Design the plate that a quadcopter's battery is strapped beneath. From the plate's centre, with y aft, four threaded M3 spacers hold it from above at x ±33, y ±55. Button-head screws enter from below.

Packs are up to 170 x 70 x 60 mm and lie lengthwise. Two 20 mm webbing straps, each 400 mm long, go round them at y ±28. Two rubber strips, 12 x 90 x 3 mm, are glued to the underside at x ±23 to keep the pack off the screw heads.

The total hanging load is 40 N at rest and 80 N in a hard landing. Above the plate, camera-tray screws at x ±12.5, y -57 must remain reachable with a hex key from below. Make it for 200 aircraft a year; weight counts.

The straps pull 27 mm inboard of the spacer rows, so this plate bends. I use routed phenolic laminate, 78 x 120 x 2 mm.

Four slots, 4 x 23 mm and 62 mm apart across the plate, take the 20 mm webbing. Two 34 x 38 mm windows save weight between the rubber strips. They leave exactly 12 mm between window and slot, the strip's width. The net section there is 78 - 34 - 8 = 36 mm wide. In a hard landing the stress is 40 x 27 / (36 x 2² / 6) = 45 MPa. That is acceptable, but the plate is flexible and its sag needs a test.

A 34 mm wide notch, 7 mm deep, opens the front edge for the key. The same notch at the rear makes the plate reversible.

The model, in FreeCAD:

```python
"""Battery plate."""

import math
import FreeCAD as App
import Part
from FreeCAD import Vector

CLEAR = {2: 2.2, 2.5: 2.7, 3: 3.2}  # ISO 273, fine
PLATE_T = 2
PLATE_CORNER_R = 3
TRAY_SIZE, TRAY_HOLES = (78, 120), (66, 110)  # battery plate
TRAY_WINDOW, STRAP_SLOT, STRAP_PITCH = (34, 38), (4, 23), (62, 56)  # for 20 mm webbing
TRAY_NOTCH = (34, 7)  # lets a key reach the camera mount's screws


def grid(pitch, at=(0, 0)):
    return [(at[0] + i * pitch[0] / 2, at[1] + j * pitch[1] / 2) for j in (-1, 1) for i in (-1, 1)]


def near(edges, points):
    return [e for e in edges
            if any(math.dist((e.CenterOfMass.x, e.CenterOfMass.y), p) < 0.01 for p in points)]


def rounded_box(size, radius, at=(0, 0)):
    box = Part.makeBox(size[0], size[1], PLATE_T, Vector(at[0] - size[0] / 2, at[1] - size[1] / 2, 0))
    return box.makeFillet(radius, near(box.Edges, grid(size, at)))


def slot(size, at):
    """A slot with round ends, its length along y."""
    x, y = at
    r = size[0] / 2
    h = size[1] / 2 - r
    a, b = Vector(x + r, y - h, 0), Vector(x + r, y + h, 0)
    c, d = Vector(x - r, y + h, 0), Vector(x - r, y - h, 0)
    wire = Part.Wire([
        Part.LineSegment(a, b).toShape(),
        Part.Arc(b, Vector(x, y + h + r, 0), c).toShape(),
        Part.LineSegment(c, d).toShape(),
        Part.Arc(d, Vector(x, y - h - r, 0), a).toShape(),
    ])
    return Part.Face(wire).extrude(Vector(0, 0, PLATE_T))


plate = rounded_box(TRAY_SIZE, (TRAY_SIZE[1] - TRAY_HOLES[1]) / 2)
for j in (-1, 1):
    plate = plate.cut(rounded_box((TRAY_NOTCH[0], 2 * TRAY_NOTCH[1]), PLATE_CORNER_R,
                                  (0, j * TRAY_SIZE[1] / 2)))
plate = plate.makeFillet(PLATE_CORNER_R, near(plate.Edges, grid((TRAY_NOTCH[0], TRAY_SIZE[1]))))

openings = [rounded_box(TRAY_WINDOW, 2 * PLATE_CORNER_R, (0, j * STRAP_PITCH[1] / 2)) for j in (-1, 1)]
openings += [slot(STRAP_SLOT, p) for p in grid(STRAP_PITCH)]
openings += [Part.makeCylinder(CLEAR[3] / 2, PLATE_T, Vector(x, y, 0)) for x, y in grid(TRAY_HOLES)]
for opening in openings:
    plate = plate.cut(opening)

result = plate
Part.show(result)
```
